- Carries and wires all parts of a two-wheel classroom robot car; low cost, 10,000 a year.
- Datum: axle midpoint; x right, y forward, mm.
- Marker, 10 mm: (0, 0). Its M2.5 posts: (−9.96, 5.75), (9.96, −5.75).
- Motors lie on it, gearbox faces at x ±47; leads (±22, ±3.6), M2 screws (±33.5, ±9.6). Close the gearboxes from below.
- Axle 5 above the board. Tyres: diameter 44.5, inner faces x ±43.1; hubs hollow to radius 10.7.
- Battery holder, centre (0, 33.6): 3 mm rivets x ±15; pins (−26.8, 18.1), (26.8, 49.1).
- Ball caster: 2.2 mm screws (±8.5, 84).
- TCRT5000 sensors (±14, 71.6); five-way socket (0, 91.4); servo header (−35.5, 25.5); buzzer (35.6, 25.3); switch (0, −10.6); surface-mounted card socket (0, 61).
- Six LEDs a side, (±41.7, 35.8) to (±35.1, 83.4).
- 100 N on the holder.

The piece must be both frame and circuit, so I use 1.6 mm FR4, etched, drilled and routed to outline. A separate frame would only add cost.

The load stands 33.6 mm along an 84 mm span from axle to caster. Under the load that gives 60 × 33.6 = about 2,020 N mm. The 59 mm middle strip alone, less its two rivet holes, sees some 90 MPa, well under FR4's 300 MPa or more.

The LEDs sit on two curved arms, each parted from the middle by a slot, 7 mm wide at its root and about 5.3 mm at the bridge, and tied back by a round bridge beside the card socket. The arms start 22.5 mm ahead of the axle, which leaves the tyre at least 0.8 mm.

At the axle the board narrows to x ±40.5, clear of the tyres. Only a tongue 14 mm wide runs on to x ±48 under each gearbox; its corners stay about 1 mm inside the hollow hub. Sharp inside corners get a 0.6 mm radius for the router. Four further 2.5 mm holes lie in the nose.

The model, in CadQuery:

```python
"""Chassis board. z = 0 is its underside, 6.6 below the axle."""

import cadquery as cq
from math import cos, radians, sin

SIDES = (-1, 1)  # left, right
BALL_Y = 84
TAG_X = 3.6
BOARD_T = 1.6
TAIL_Y, NOSE_Y, PAD_X, PAD_Y, ARM_X, ARM_ROOT_Y = -14.5, 98.5, 40.5, -13.5, 45, 22.5
TONGUE_X, TONGUE_W = 48, 14  # shuts the gearbox from below
SLOT_X, SLOT_W, SLOT_Y = 29.6, 7, 35.5
BRIDGE_AT, BRIDGE_D = (32.6, 61.5), 7.4
ROUTER_R = 0.6
RINGS = [(13, 87.2), (16.8, 81.7)]
RING_HOLE = 2.5
M2_CLEAR, M25_CLEAR, TAPPING_CLEAR = 2.4, 2.8, 2.5
LEAD_X, LEAD_HOLE = 22, 0.9
PITCH = 2.54
PIN_HOLE = 1
FRONT_Y = 91.4
FRONT_WAYS = 5
HEADER_AT = (-35.5, 25.5)  # two servo plugs, 2.54 mm
BUZZER_AT = (35.6, 25.3)
BUZZER_PINS = 6.5
SWITCH_Y = -10.6
SWITCH_PITCH = 2
SWITCH_LUGS = 8.2
SENSOR_AT = (14, 71.6)
SENSOR_PINS = (2.54, 5.5)
SENSOR_CLIPS, SENSOR_CLIP_HOLE, SENSOR_PEG, SENSOR_PEG_HOLE = 3.8, 2.5, (-2.45, -4.65), 1  # its holes for two clips and the polarising peg
PEN_HOLE = 10.5
PILLAR_SPAN = 23
PILLAR_ANGLE = -30
COVER_X = 33.5
EAR_SPAN = 19.2
CASTER_SPAN = 17
CELL_PITCH = 15.5
TRAY_Y = 33.6
TRAY_W = 58
TRAY_WALL = 2
WELL_X = TRAY_W / 2 - TRAY_WALL
RIVET_SPAN = 30
RIVET_HOLE = 3.2
TERMINALS = [(-1, -1), (1, 1)]
STRIP_T = 0.4
TERMINAL_HOLE = 1.3
PILLARS = [(s * PILLAR_SPAN / 2 * cos(radians(PILLAR_ANGLE)), s * PILLAR_SPAN / 2 * sin(radians(PILLAR_ANGLE))) for s in SIDES]
COVER_SCREWS = [(s * COVER_X, t * EAR_SPAN / 2) for s in SIDES for t in SIDES]
TRAY_HOLES = [(s * RIVET_SPAN / 2, TRAY_Y) for s in SIDES]
CASTER_SCREWS = [(s * CASTER_SPAN / 2, BALL_Y) for s in SIDES]
SENSORS = [(s * SENSOR_AT[0], SENSOR_AT[1]) for s in SIDES]
TERMINAL_PINS = [(s * (WELL_X - STRIP_T / 2), TRAY_Y + row * CELL_PITCH) for s, row in TERMINALS]


def on_board(at, pitch_x, pitch_y, nx, ny):
    """The places of a grid of pins about a point."""
    return [(at[0] + (i - (nx - 1) / 2) * pitch_x, at[1] + (j - (ny - 1) / 2) * pitch_y) for i in range(nx) for j in range(ny)]


def lead_holes():
    """The drilled holes of the leaded parts: each diameter with its places."""
    return [
        (PIN_HOLE, on_board((0, FRONT_Y), PITCH, 2 * PITCH, FRONT_WAYS, 2) + on_board(HEADER_AT, PITCH, PITCH, 2, 3)
         + on_board(BUZZER_AT, 0, BUZZER_PINS, 1, 2) + [p for at in SENSORS for p in on_board(at, *SENSOR_PINS, 2, 2)]),
        (LEAD_HOLE, on_board((0, 0), 2 * LEAD_X, 2 * TAG_X, 2, 2) + on_board((0, SWITCH_Y), SWITCH_PITCH, 0, 3, 1)),
        (TERMINAL_HOLE, TERMINAL_PINS + on_board((0, SWITCH_Y), SWITCH_LUGS, 0, 2, 1)),
        (SENSOR_CLIP_HOLE, [p for at in SENSORS for p in on_board(at, SENSOR_CLIPS, 0, 2, 1)]),
        (SENSOR_PEG_HOLE, [(x + SENSOR_PEG[0], y + SENSOR_PEG[1]) for x, y in SENSORS]),
    ]


def chassis_blank():
    """The board before drilling: its right half, mirrored."""
    half = (
        cq.Workplane("XY")
        .moveTo(0, TAIL_Y)
        .lineTo(5, TAIL_Y)
        .threePointArc((12.5, -13.2), (19, -9.5))
        .threePointArc((21.3, -7.9), (24, -7.4))  # scallop
        .threePointArc((26.5, -8.4), (27.5, -11))
        .radiusArc((30, PAD_Y), -2.5)
        .lineTo(PAD_X, PAD_Y)
        .lineTo(PAD_X, -TONGUE_W / 2)
        .lineTo(TONGUE_X, -TONGUE_W / 2)
        .lineTo(TONGUE_X, TONGUE_W / 2)
        .lineTo(PAD_X, TONGUE_W / 2)
        .lineTo(PAD_X, ARM_ROOT_Y)
        .lineTo(ARM_X, ARM_ROOT_Y)
        .lineTo(ARM_X, 30)
        .threePointArc((42.6, 63), (35.4, 94.6))  # the arm's outer edge
        .threePointArc((29.8, 97.8), (27.1, 92))  # its tip
        .threePointArc((30.2, 85), (32.2, 78.5))
        .threePointArc((35.4, 57), (SLOT_X + SLOT_W, SLOT_Y))
        .threePointArc((SLOT_X + SLOT_W / 2, SLOT_Y - SLOT_W / 2), (SLOT_X, SLOT_Y))
        .lineTo(SLOT_X, 62)
        .threePointArc((22, 80), (9.3, 95.4))  # nose
        .threePointArc((4.9, 97.7), (0, NOSE_Y))
        .close()
        .extrude(BOARD_T)
    )

    # corners of the pad, then of the tongue and the arm's root
    half = half.edges("|Z").edges(cq.selectors.NearestToPointSelector((PAD_X, PAD_Y, BOARD_T / 2))).fillet(4)
    tongue = cq.selectors.BoxSelector((PAD_X - 1, -TONGUE_W / 2 - 1, 0), (TONGUE_X + 1, ARM_ROOT_Y + 1, BOARD_T))
    half = half.edges("|Z").edges(tongue).fillet(0.9)

    # bridge across the slot, with the router's radius in its inside corners
    x, y = BRIDGE_AT
    half = half.union(cq.Workplane("XY").center(x, y).circle(BRIDGE_D / 2).extrude(BOARD_T))
    bridge = cq.selectors.BoxSelector((x - 5, y - 5, 0), (x + 5, y + 5, BOARD_T))
    half = half.edges("|Z").edges(bridge).fillet(ROUTER_R)

    return half.mirror("YZ", union=True)


holes = [
    (PEN_HOLE, [(0, 0)]),
    (M2_CLEAR, COVER_SCREWS),
    (RIVET_HOLE, TRAY_HOLES),
    (M25_CLEAR, PILLARS),
    *lead_holes(),
    (TAPPING_CLEAR, CASTER_SCREWS),
    (RING_HOLE, [(s * x, y) for s in SIDES for x, y in RINGS]),
]
board = chassis_blank()
for d, places in holes:
    board = board.cut(cq.Workplane("XY").pushPoints(places).circle(d / 2).extrude(BOARD_T))

result = board
```
